A hollow robot spindle has an M88 × 1 thread in front of its crossed roller bearing, whose inner ring, 90 mm in bore and about 95 mm outside, must be clamped against a shoulder. Counted forwards from that ring's face, the thread runs from 2 to 6 mm, the casing leaves a bore of 96 mm from 1.5 to 6 mm, opening to 100 mm beyond, and a shaft seal, fitted later, has its lip at 6.9 mm. The clamp must hold against a tilting moment of 480 N m, turn with the spindle in oil, and be tightened from the front; plan 1,500 a year.

There are less than 7 mm of length and 4 mm of radius between thread and casing, too little for a standard locknut with slots round its outside. I make a thin nut of C45, 94.5 mm outside and 6 mm long. It engages a little under four turns of thread and leaves 0.75 mm of air to the casing.

A spanner can't reach its rim in that gap, so four slots, 6 mm wide and 1.5 mm deep, are cut across the front face. A pronged tube spanner drives them through the open bore before the seal goes in.

The back face presses on the bearing's ring between about 90.6 and 93.9 mm diameter, an area of 480 mm²; keeping the ring seated under the whole tilt asks 4 × 480 / 0.092 = 21 kN, which makes 44 MPa there. A nut that isn't square would tilt the ring, so thread and bearing face are turned in one chucking, from hollow bar. Thread locker secures it. It is blackened.

CAD program (build123d, mm):

```python
"""J4 ring nut. z runs forwards along the spindle, and the bearing ring's face, where the nut's back bears, is at z = 170."""

from math import radians, tan
from typing import NamedTuple
from build123d import *

LEAD = 0.5  # lead-in chamfer
EDGE_BREAK = 0.5
SQUEEZED = 0.8  # the share of its cord that an O-ring keeps
POINT = 140  # drill point
PLAN = Plane.XY


def sign(v):
    return 1 if v > 0 else -1


class Seat(NamedTuple):
    """A round cut from top to floor: a faced boss, a register or a bearing seat. cored: the hole that is there already."""
    frame: Plane
    top: float
    floor: float
    d: float
    at: tuple = (0, 0)
    cored: float = 0
    lead: float = 0


class Flat(NamedTuple):
    """A milled face, pocket or key seat over span = (u0, u1, v0, v1)."""
    frame: Plane
    top: float
    floor: float
    span: tuple
    corner: float = 11


class Groove(NamedTuple):
    """An O-ring's groove in a face, along a rounded rectangle."""
    frame: Plane
    top: float
    way: int
    span: tuple
    corner: float
    cord: float = 1.5
    width: float = 2

    @property
    def floor(self):
        return self.top + self.way * SQUEEZED * self.cord


class Rim(NamedTuple):
    """The edge round a face or an opening, broken all along. at: a point near that edge."""
    frame: Plane
    top: float
    way: int
    at: tuple

    @property
    def floor(self):
        return self.top + self.way * EDGE_BREAK


class Holes(NamedTuple):
    """Drilled holes, with a thread (size, depth), a counterbore (diameter, depth), a countersink or a reamed depth. With d = 0, the counterbore alone."""
    frame: Plane
    top: float
    floor: float
    points: tuple
    d: float
    thread: tuple = ()
    counterbore: tuple = ()
    countersink: float = 0
    reamed: float = 0
    fine_pitch: float = 0


class Round(NamedTuple):
    """A turned outline: (radius, z) up the outside, and up the bore."""
    outer: tuple
    inner: tuple = ()


class Thread(NamedTuple):
    """A turned thread, from its free end."""
    d: float
    pitch: float
    start: float
    end: float
    male: bool = True


def stepped(z0, outer, inner=(), edge=LEAD):
    """Steps (diameter, up to z) from z0, with a chamfer on every edge that stands out."""
    def side(steps, out):
        points, z = [], z0
        for k, (d, end) in enumerate(steps):
            rises = [out * (d - steps[j][0]) / 2 if 0 <= j < len(steps) else 9 for j in (k - 1, k + 1)]
            a, b = (max(0, min(edge, rise / 2)) for rise in rises)
            points += [(d / 2 - out * a, z)] * bool(a) + [(d / 2, z + a), (d / 2, end - b)] + [(d / 2 - out * b, end)] * bool(b)
            z = end
        return tuple(points)
    return Round(side(outer, 1), side(inner, -1))


J4_SEALS_AT = (94, 176)
J4_MAIN_BEARING, J4_MAIN_AT = (90, 106, 8), 162  # preloaded crossed rollers, clamped in the casing
J4_MAIN_END = J4_MAIN_AT + J4_MAIN_BEARING[2]
SPINDLE_THREAD, RING_NUT_D, NUT_SLOT = Thread(88, 1, J4_SEALS_AT[1], J4_MAIN_END + 2), 94.5, (6, 1.5)  # a ring nut clamps the main bearing's inner ring
NUT_THREAD = SPINDLE_THREAD._replace(start=J4_MAIN_END, end=SPINDLE_THREAD.start, male=False)


def outline(plane, points, corner=0):
    """A face on plane through points (u, v) or (u, v, corner radius)."""
    with BuildSketch() as sketch:
        add(Face(Wire.make_polygon([p[:2] for p in points])))
        for p in points:
            if r := (p[2] if len(p) > 2 else corner):
                fillet(sketch.vertices().sort_by_distance((*p[:2], 0))[0], r)
    return plane * sketch.sketch.face()


def corners(u0, u1, v0, v1):
    return (u0, v0), (u1, v0), (u1, v1), (u0, v1)


def prism(frame, points, z0, z1, corner=0, edge=0):
    with BuildPart() as part:
        extrude(outline(frame.offset(z0), points, corner), z1 - z0, dir=frame.z_dir)
        if edge:
            ends = part.faces().sort_by(Axis(frame.origin, frame.z_dir))
            fillet(ends[0].edges() + ends[-1].edges(), edge)
    return part.part


def spun(points):
    """Points (radius, z) revolved about z."""
    return Solid.revolve(Face(Wire.make_polygon([(r, 0, z) for r, z in points])), 360, Axis.Z)


def turned(shape):
    return spun([*shape.outer, *(shape.inner[::-1] or [(0, shape.outer[-1][1]), (0, shape.outer[0][1])])])


def facing(frame, at, z, way=1):
    return Plane(frame.from_local_coords((*at, z)), frame.x_dir, frame.z_dir * way).location


def removed(cut):
    """What one cut takes away."""
    way, depth = sign(cut.top - cut.floor), abs(cut.top - cut.floor)
    if isinstance(cut, Flat):
        return [prism(cut.frame, corners(*cut.span), *sorted((cut.top, cut.floor)), cut.corner)]
    if isinstance(cut, Groove):
        outer, inner = (Flat(cut.frame, cut.top, cut.floor, tuple(v + s * more for v, s in zip(cut.span, (-1, 1, -1, 1))), cut.corner + more) for more in (cut.width / 2, -cut.width / 2))
        return [removed(outer)[0] - removed(inner)[0]]
    r = cut.d / 2
    if isinstance(cut, Seat):
        wall, points = [(r + cut.lead, 0)] + [(r, -cut.lead)] * bool(cut.lead) + [(r, -depth), (0, -depth)], [cut.at]
    else:
        wide, deep = cut.thread or cut.counterbore or (cut.d + 0.2, cut.reamed)
        mouth = [(wide / 2, 0), (wide / 2, -deep), (r, -deep)] if deep else [(cut.countersink / 2, 0), (r, r - cut.countersink / 2)] if cut.countersink else [(r, 0)]
        wall, points = mouth + [(r, -depth), (0, -depth - r / tan(radians(POINT / 2)))] * bool(r), cut.points
    tool = spun([(0, 0), *wall])
    return [facing(cut.frame, p, cut.top, way) * tool for p in points]


def rim_of(shape, cut):
    """A rim's wire, and whether it lies round an opening."""
    level, near = cut.frame.offset(cut.top), cut.frame.from_local_coords((*cut.at, cut.top))
    faces = [face for face in shape.faces().filter_by(level) if level.contains(face.center(), 0.001)]
    return min(((wire, wire in face.inner_wires()) for face in faces for wire in face.wires()), key=lambda rim: rim[0].distance_to(near))


def rim_chamfer(shape, cut, over=0.2):
    """What a chamfer takes from a rim; it runs out past a drafted wall."""
    wire, opening = rim_of(shape, cut)
    out, down = sign(not opening), cut.frame.z_dir * cut.way
    land = Face(wire.offset_2d(-out * (EDGE_BREAK + over), Kind.INTERSECTION)).translate(down * -over)
    neutral, cone = Plane(land.center(), z_dir=down), Solid.extrude(land, down * (EDGE_BREAK + 3 * over))
    cone = cone.draft(cone.faces().filter_by(neutral, reverse=True), neutral, -45 * out)
    wall = Solid.extrude(Face(wire.offset_2d(out * over, Kind.INTERSECTION)), down * (EDGE_BREAK + 2 * over))
    return cone - wall if opening else wall - cone


def ring_nut_blank(bore):
    (d, _, z0, z1, _), edge = NUT_THREAD, 0.3
    mouth, sunk = d / 2 + edge, (d - bore) / 2 + edge
    return stepped(z0, [(RING_NUT_D, z1)], edge=edge)._replace(inner=((mouth, z0), (bore / 2, z0 + sunk), (bore / 2, z1 - sunk), (mouth, z1)))


J4_RING_NUT_CUTS = {f"spanner slot {k + 1}": Flat(PLAN.rotated((0, 0, 90 * k)), NUT_THREAD.end, NUT_THREAD.end - NUT_SLOT[1], (NUT_THREAD.d / 2 - 5, RING_NUT_D / 2 + 4, -NUT_SLOT[0] / 2, NUT_SLOT[0] / 2), 2)
                    for k in range(4)}
blank = turned(ring_nut_blank(NUT_THREAD.d))
cuts = J4_RING_NUT_CUTS

with BuildPart() as part:
    add(blank)
    for kind in (Flat, Groove, Seat, Holes):
        if tools := [solid for cut in cuts.values() if isinstance(cut, kind) for solid in removed(cut)]:
            add(tools, mode=Mode.SUBTRACT)
    for tool in [rim_chamfer(part.part, cut) for cut in cuts.values() if isinstance(cut, Rim)]:
        add(tool, mode=Mode.SUBTRACT)

result = part.part
```
